- Shows a motor's ratings for its whole life, readable after years of oil, hosing and heat up to 100 °C.
- Datum: centre of the plate's place on the side of the housing.
- The side has two flat ribs along the shaft, from 36 to 50.5 mm either side of centre. Between them stand cooling fins, level with the ribs.
- Four holes for 2.9 mm drive rivets: ±30 along the shaft, ±43.25 across.
- The housing ends 43.5 mm from the datum toward the rear.
- Air should still reach the fins.
- 3,000 a year.

Print on a sticker would not outlast oil and hosing here, so this is metal held by rivets: 5052 sheet, 0.8 thick. The ribs and fins support it all over, so it needs no more stiffness than that.

Across the shaft it is 98 wide, which covers the rivet holes and stays within the ribs' outer edges. Along the shaft it is 73, so it stops 7 mm short of the housing's end. It does cover the fins over that length, but lies on their tips, and the channels between them stay open at both ends.

The holes are 3.2, to let the rivets find their places. The corners have a 4 mm radius so that they don't catch a hand or cloth. Laser cutting needs no tool, and a thin coat of paint gives the ground for the print. The print must be in two-part epoxy ink, baked on: oil and hosing would take common ink off this paint as they would off a sticker.

The part in build123d (millimetres):

```python
"""Rating plate."""

from build123d import *

TIE_Y = 43.25
PLATE_L = 73
PLATE_W = 98
PLATE_T = 0.8
PLATE_R = 4
RIVET_PITCH = 60
RIVET_D = 2.9
RIVETS = [(sz * RIVET_PITCH / 2, sy * TIE_Y) for sz in (1, -1) for sy in (1, -1)]

with BuildPart() as plate:
    with BuildSketch():
        RectangleRounded(PLATE_L, PLATE_W, PLATE_R)
        with Locations(*RIVETS):
            Circle(RIVET_D / 2 + 0.15, mode=Mode.SUBTRACT)
    extrude(amount=PLATE_T)

result = plate.part
```
